Design the tray that ties a mower's side plates together at the tail and carries 12 kg of electrics through rain and vibration. Datum: the ground under the machine's centre; x left, y rearward, z up.

- Side plates: x ±307. Supporting sills: z 322. Room starts at y 325.
- Removable cover seats at z 563 and y 473; M8 bolts at x 258, −18, −258, on y 344 and z 343, into DIN 929 weld nuts on the tray.
- Floor, M4 (x/y, spacing): distributor −141/385, 62 along y; driver −238/395, 104×100; contactor −75/432, 60 across; battery strap 122/378, 342 across.
- Front, M4 (x/z): breakers −87/452, 24 across; regulator −150/452, 76 high; fuses −150/528, 58 across; fan −259/438, 56 high.
- Front, M3: board 90/495, 3×2 at 95×90.
- Grommets: front 50 mm at 224/490 and −216/420; floor 25 mm at −141/447.

500 yearly.

The side plates and the cover close most of the space, so the tray needs only a floor, a front wall and two lips. One 3 mm S235 sheet, 614 mm wide, gives all four with three parallel folds. Every hole is made in the flat, with the stud holes reamed to size, and no press tool is needed.

The floor is 148 mm deep and the wall 241 mm high. Both weld to the side plates over their full depth and brace the tail. The 37 mm lips carry the cover's six bolts and stiffen the free edges. Their six holes are 10.6 mm, to take the 10.5 mm collars of the M8 weld nuts. The bolt's usual 9 mm clearance hole would be 1.5 mm too small for the collars, and the nuts couldn't seat.

Equipment mounts on press-in studs, so nobody has to reach behind the wall with a spanner. There are 18 holes of 4 mm for them and six of 4.2 mm for the board's standoffs. Two 6 mm drains near the rear corners let out water that gets past the cover.

CAD program (build123d, mm):

```python
"""Electrical box."""

import math
from build123d import *

SIDES = (1, -1)  # left, right
COVER_T = 2
SIDE_T = 3
EDGE_BREAK = 0.3  # blanks too long for the tumbler are brushed on both faces before they are folded
WELD_NUT_HOLE = 10.6  # takes the 10.5 collar of a DIN 929 M8 weld nut
SIDE_X = 310
BAY_X = SIDE_X - SIDE_T
TOP_Z = 565
BOX_Y = 325
BOX_Z = 322
TAIL_Y = 475
VENT = (388, 438)
COVER_BOLT_X, COVER_BOLT_Y, COVER_BOLT_Z, BOX_LIP = (258, -18, -258), 344, 343, 37
WALL_Y, FLOOR_Z = BOX_Y + SIDE_T, BOX_Z + SIDE_T
BATTERY = (151, 98, 95)
BATTERY_X = 122
STRAP_FOOT = 26
STRAP_Y = 378
STRAP_INSIDE = (2 * BATTERY[0] + 6, BATTERY[2] + 3)
CONTACTOR, BLOCK, DRIVER = (-75, 432), (-141, 385), (-238, 395)  # (x, y) on the floor
BREAKERS = (-87, 452)
REGULATOR = (-150, 452)
FUSES = (-150, 528)
BOARD = (90, 495)
RAIL_SCREWS, BLOCK_SCREWS, DRIVER_SCREWS, CONTACTOR_SCREWS, REGULATOR_SCREWS, FUSE_SCREWS = 24, 62, (104, 100), 60, 76, 58
DRAINS, DRAIN_D = [(s * 290, 459) for s in SIDES], 6
BOARD_SCREWS = [(u, v) for u in (-95, 0, 95) for v in (-45, 45)]
FAN_X = -279
FAN_FOOT = (30, 56)
WALL_GROMMETS, FLOOR_GROMMET, GROMMET_HOLES = [(224, 490), (-216, 420)], (-141, 447), (50, 25)


def corner_arcs(points, closed):
    """For each corner (u, v, radius) the start, middle and end of its rounding, and the centre."""
    out = []
    for k, point in enumerate(points):
        here = Vector(point[:2])
        if len(point) < 3 or not point[2] or not closed and k in (0, len(points) - 1):
            out.append((here, None, here, None))
            continue
        back, on = ((Vector(points[(k + step) % len(points)][:2]) - here).normalized() for step in (-1, 1))
        half, inward = math.acos(back.dot(on)) / 2, (back + on).normalized()
        leg, centre = point[2] / math.tan(half), here + inward * point[2] / math.sin(half)
        out.append((here + back * leg, centre - inward * point[2], here + on * leg, centre))
    return out


def rounded_face(points):
    arcs, edges = corner_arcs(points, True), []
    for (start, middle, end, _), following in zip(arcs, arcs[1:] + arcs[:1]):
        if middle is not None:
            edges.append(Edge.make_three_point_arc(start, middle, end))
        if (following[0] - end).length > 1e-6:
            edges.append(Edge.make_line(end, following[0]))
    face = Face(Wire(edges))
    return face if face.normal_at().Z > 0 else -face


def parallel(line, gap):
    """An open line moved to its right by gap, with the corner radii that follow from it."""
    ways = [(Vector(b[:2]) - Vector(a[:2])).normalized() for a, b in zip(line, line[1:])]
    out = []
    for point, before, after in zip(line, ways[:1] + ways, ways + ways[-1:]):
        right = Vector(before.Y + after.Y, -before.X - after.X) / (1 + before.dot(after))
        radius = point[2] + math.copysign(gap, before.cross(after).Z) if len(point) > 2 and point[2] else 0
        out.append((point[0] + gap * right.X, point[1] + gap * right.Y, max(radius, 0)))
    return out


def folded(line, thickness, radius=None):
    """The section of a bent sheet that lies to the right of a line; bends have the inside radius given, or one thickness."""
    near = [line[0]]
    for a, b, c in zip(line, line[1:], line[2:]):
        turns_right = (b[0] - a[0]) * (c[1] - b[1]) < (b[1] - a[1]) * (c[0] - b[0])
        near.append(b if len(b) > 2 else (*b, (radius or thickness) + thickness * turns_right))
    near.append(line[-1])
    return rounded_face(near + parallel(near, thickness)[::-1])


def rod(d, z0, z1):
    """A cylinder of diameter d from z0 to z1."""
    return Solid.make_cylinder(d / 2, abs(z1 - z0), Plane.XY.offset(min(z0, z1)))


def both(size):
    return (-size / 2, size / 2)


def grid(across, along, x=0, y=0):
    """The corners of a rectangle about (x, y); a size of 0 leaves two."""
    return [(x + u, y + v) for u in dict.fromkeys(both(across)) for v in dict.fromkeys(both(along))]


def plus(a, b):
    return tuple(u + v for u, v in zip(a, b))


def cut_edges(sheet, holes):
    """The edges of the outline and the cut-outs on both faces of a folded sheet, with or without those of its round holes."""
    owners = {}
    for face in sheet.faces():
        for edge in face.edges():
            owners.setdefault(edge, []).append(face)
    skin, rim = list(sheet.faces().sort_by(SortBy.AREA)[-2:]), []
    for face in skin:
        for edge in face.edges():
            other, middle = next(f for f in owners[edge] if f != face), edge @ 0.5
            if face.normal_at(middle).dot(other.normal_at(middle)) < 0.9:
                rim.append(edge)
            elif other not in skin:
                skin.append(other)
    return [edge for edge in rim if holes or not edge.is_closed]


STRAP_STUDS = grid(STRAP_INSIDE[0] + 2 * COVER_T + STRAP_FOOT + 4, 0, BATTERY_X, STRAP_Y)
RAIL_STUDS = grid(RAIL_SCREWS, 0, *BREAKERS)
FLOOR_STUDS = grid(0, BLOCK_SCREWS, *BLOCK) + grid(*DRIVER_SCREWS, *DRIVER) + grid(CONTACTOR_SCREWS, 0, *CONTACTOR)
FAN_STUDS = grid(0, FAN_FOOT[1], FAN_X + FAN_FOOT[0] - 10, VENT[1])
WALL_STUDS = grid(0, REGULATOR_SCREWS, *REGULATOR) + grid(FUSE_SCREWS, 0, *FUSES)
STANDOFFS = [plus(BOARD, p) for p in BOARD_SCREWS]


def electrical_box_blank():
    top, back = TOP_Z - COVER_T, TAIL_Y - COVER_T
    with BuildPart() as box:
        with BuildSketch(Plane.YZ):
            add(folded([(back, BOX_Z + BOX_LIP), (back, BOX_Z), (BOX_Y, BOX_Z), (BOX_Y, top), (BOX_Y + BOX_LIP, top)], SIDE_T))
        extrude(amount=BAY_X, both=True)
        with Locations(*[(x, COVER_BOLT_Y, top) for x in COVER_BOLT_X]):
            add(rod(WELD_NUT_HOLE, -SIDE_T, 0), mode=Mode.SUBTRACT)
        with Locations(Plane.XZ.offset(-back)), Locations(*[(x, COVER_BOLT_Z) for x in COVER_BOLT_X]):
            add(rod(WELD_NUT_HOLE, 0, SIDE_T), mode=Mode.SUBTRACT)
        for d, places in ((4, FLOOR_STUDS + STRAP_STUDS), (GROMMET_HOLES[1], [FLOOR_GROMMET]), (DRAIN_D, DRAINS)):
            with Locations(*places):
                add(rod(d, BOX_Z, FLOOR_Z), mode=Mode.SUBTRACT)
        for d, places in ((4, RAIL_STUDS + WALL_STUDS + FAN_STUDS), (4.2, STANDOFFS), (GROMMET_HOLES[0], WALL_GROMMETS)):
            with Locations(Plane.XZ), Locations(*places):
                add(rod(d, -BOX_Y, -WALL_Y), mode=Mode.SUBTRACT)
    return box.part


blank = electrical_box_blank()
open_holes = False

with BuildPart() as sheet:
    add(blank)
    chamfer(cut_edges(sheet.part, open_holes), EDGE_BREAK)

result = sheet.part
```
